A socket's lid has to fall shut from any angle up to 110° open. Give it about 80 N mm when shut and no more than 200 N mm fully open.

All positions are from the hinge axis. A bush 6 mm across lies on it, between two lid knuckles 19.6 mm apart. On the fixed side the leg bears forward on a sill whose face, carried up, passes 4.7 mm in front of the axis; it leans 8° back toward its foot and starts 7.8 mm below the axis. On the lid's side the leg bears upward under a face 4.7 mm above the axis, which runs back 8.5 mm and covers only the last 2.3 mm beside each knuckle.

The place is damp and splashed. We need 200,000 a year.

The torque may rise at most 2.5 times over 110°, so the spring must be soft and already wound when the lid is shut. It is a torsion spring of 1.2 mm stainless wire, which the damp calls for, with a mean coil of 8.2 mm and about 14¼ turns.

Its rate is 190,000 × 1.2⁴ / (64 × 8.2 × 14.25) = 53 N mm/rad. Wound 90° it gives 83 N mm; at 200° it gives 184 N mm, with 1,085 MPa nominal in the wire.

The coil is 9.4 mm outside, so both straight legs leave it along the two bearing faces. The fixed leg is 10.5 mm long and overlaps the sill by about 3.2 mm; the lid's leg is 8.4 mm.

Winding adds turns. At a pitch of 1.25 mm the coil grows to 19.4 mm fully open, within the 19.6 mm. Its bore is then still over 6.6 mm, free of the bush.

CAD program (CadQuery, mm):

```python
"""Lid spring, drawn as fitted with the lid 59° open, so already wound 149°. Coil it to the free shape, with 14.02 turns.

The coil's axis, z, is the hinge axis; x points to the front and y up along the sill's face.
"""

import math

import cadquery as cq

LID_POSE = 59
WIRE, COIL_R, COIL_PITCH, TURNS = 1.2, 4.1, 1.25, 14.25  # 80 N mm with the lid shut, 180 N mm at the open stop
FIXED_LEG = 10.5
LID_LEG = 8.4
SILL_LEAN = 8
COIL_TURNS = TURNS + (SILL_LEAN + LID_POSE) / 360

coil = cq.Wire.makeHelix(COIL_PITCH, COIL_PITCH * COIL_TURNS, COIL_R).Edges()[0]
leg = cq.Edge.makeLine(cq.Vector(COIL_R, -FIXED_LEG, 0), coil.startPoint())
lid_angle = 2 * math.pi * COIL_TURNS
lid_leg = cq.Edge.makeLine(
    coil.endPoint(),
    coil.endPoint() + cq.Vector(-math.sin(lid_angle), math.cos(lid_angle), 0) * LID_LEG,
)
path = cq.Wire.assembleEdges([leg, coil, lid_leg])

result = (
    cq.Workplane("ZX", origin=(COIL_R, -FIXED_LEG, 0))
    .circle(WIRE / 2)
    .sweep(path, isFrenet=True, transition="transformed")
)
```
